On a self-folding sensor arm, this piece holds the top of the lower link and makes it mirror the upper one. It turns 59° on a fixed 20 mm acetal axle, between plates 24 mm apart. The link is a 16 mm tube with a 4 mm cross pin; its axis passes 35 mm from the pivot, and its end is 10 mm past the pivot's level. A sensor lead leaves through that end. The mating gear has module 1.5 and 28 teeth to the circle, 42 mm straight above. With the arm open, the link slopes 31° behind plumb, and a lug on the upper piece offers a stop face midway between the pivots, 14 to 25 mm ahead of them. The link's weight turns it against that stop with up to 0.4 N·m. A sideways knock of 10 N can come 492 mm down the tube. It runs dry, outdoors; 100 a year.

Bearing, gear, stop and tube socket in one piece keep their positions true to each other, and PA12 runs dry on acetal. Printed with the pivot upright, the bore and the tooth profile come out round and even.

The body is 23 mm wide, which leaves 0.5 mm to each plate. The pivot bore is 20.3 mm. Twelve involute teeth cover the 59° of travel with some to spare, set half a pitch round so that they fall into the mate's gaps.

The tube goes 36 mm deep into a 16.2 mm bonded seat with 3.4 mm of wall at the sides. The knock makes 10 N × 466 mm = 4.7 N·m at the mouth, about 130 N at each end of that seat. A 13 mm hole carries on past the tube for the lead, and a pin fixes the tube's angle.

A lug ends exactly midway between the pivots. At 14 mm from the pivot line, 0.4 N·m is under 30 N, carried across the full width.

The part in CadQuery (millimetres):

```python
"""Lower knee socket.

The origin is on the pivot, which lies along y. z runs down the link, so the part stands upside down here; x runs forward from the pivot to the link's axis.
"""

from math import acos, cos, degrees, pi, radians, sin, tan
import cadquery as cq

PRINT_PLAY = 0.3  # running fit in printed nylon, on the diameter
GLUE_GAP = 0.2  # bonded seat, on the diameter
LEAD_IN = 0.5
LOWER_SLOPE = 31
KNEE_OFF = 35
LINK_D = 16
LINK_BORE = 14
SOCKET = 23
SOCKET_IN = 10
SOCKET_OUT = 26
CROSS_PIN = 4
MODULE, TEETH, BACKLASH = 1.5, 28, 0.25
KNEE_SPAN = MODULE * TEETH
AXLE_D = 20
KNEE_STOP = (14, 25)


def polar(r, angle):
    return r * cos(radians(angle)), r * sin(radians(angle))


def prism(points, width):
    """A plate with its outline in x and z, centred on y."""
    return cq.Workplane("XZ", origin=(0, width / 2, 0)).polyline(points).close().extrude(width)


def seat(x, mouth, d, deep):
    """A flat-bottomed bore with a lead-in."""
    return (
        cq.Workplane("XZ", origin=(x, 0, mouth))
        .polyline([(0, 0), (d / 2 + LEAD_IN, 0), (d / 2, -LEAD_IN), (d / 2, -deep), (0, -deep)])
        .close()
        .revolve(360, (0, 0, 0), (0, 1, 0))
    )


def sector(first, count, way, width):
    """Involute teeth, the first centred on that angle."""
    pitch_r = MODULE * TEETH / 2
    base_r, root_r, tip_r = pitch_r * cos(radians(20)), pitch_r - 1.25 * MODULE, pitch_r + MODULE
    involute = lambda r: tan(acos(base_r / r)) - acos(base_r / r)
    half = lambda r: degrees((pi * MODULE - BACKLASH) / 4 / pitch_r + involute(pitch_r) - involute(max(r, base_r)))
    flank = [base_r + (tip_r - base_r) * k / 4 for k in range(5)]
    tooth = (
        cq.Workplane("XZ")
        .moveTo(*polar(root_r - 1, -half(base_r)))
        .lineTo(*polar(base_r, -half(base_r)))
        .spline([polar(r, -half(r)) for r in flank[1:]], includeCurrent=True)
        .threePointArc((tip_r, 0), polar(tip_r, half(tip_r)))
        .spline([polar(r, half(r)) for r in flank[-2::-1]], includeCurrent=True)
        .lineTo(*polar(root_r - 1, half(base_r)))
        .close()
        .extrude(width / 2)
    )
    wheel = cq.Workplane("XZ").circle(root_r).extrude(width / 2)
    for k in range(count):
        wheel = wheel.union(tooth.rotate((0, 0, 0), (0, -1, 0), first + way * k * 360 / TEETH))
    return wheel.mirror("XZ", union=True)


slope = LOWER_SLOPE
lag = 180 / TEETH
heel = [(6, -17), (KNEE_OFF - 10, -28), (KNEE_OFF - 3, -31)]

half, (near, far), mesh = SOCKET / 2, KNEE_STOP, -90 - slope - lag
out = KNEE_OFF + half

body = prism(
    [(out, SOCKET_OUT), (KNEE_OFF - half, SOCKET_OUT), (-3, 18.5), (0, 0), *heel, (out, -SOCKET_IN)], SOCKET
)
body = body.faces(">X").edges("|Z").chamfer(4)

stop = prism([(near - 3, -6), (near, -KNEE_SPAN / 2), (far, -KNEE_SPAN / 2), (far + 3, 0)], SOCKET)
body = body.union(stop.rotate((0, 0, 0), (0, 1, 0), slope))
body = body.union(sector(mesh + 720 / TEETH, 12, -1, SOCKET))

# The socket for the link's tube, with the cross pin and the cable's way out
tube = seat(KNEE_OFF, SOCKET_OUT, LINK_D + GLUE_GAP, SOCKET_OUT + SOCKET_IN)
cable = cq.Workplane("XY", origin=(KNEE_OFF, 0, 0)).circle((LINK_BORE - 1) / 2).extrude(-(SOCKET_IN + 40))
across = cq.Workplane("XZ", origin=(0, SOCKET, 0))
pin = across.center(KNEE_OFF, 0).circle((CROSS_PIN + GLUE_GAP) / 2).extrude(2 * SOCKET)
axle = across.circle((AXLE_D + PRINT_PLAY) / 2).extrude(2 * SOCKET)

result = body.cut(tube).cut(cable).cut(pin).cut(axle)
```
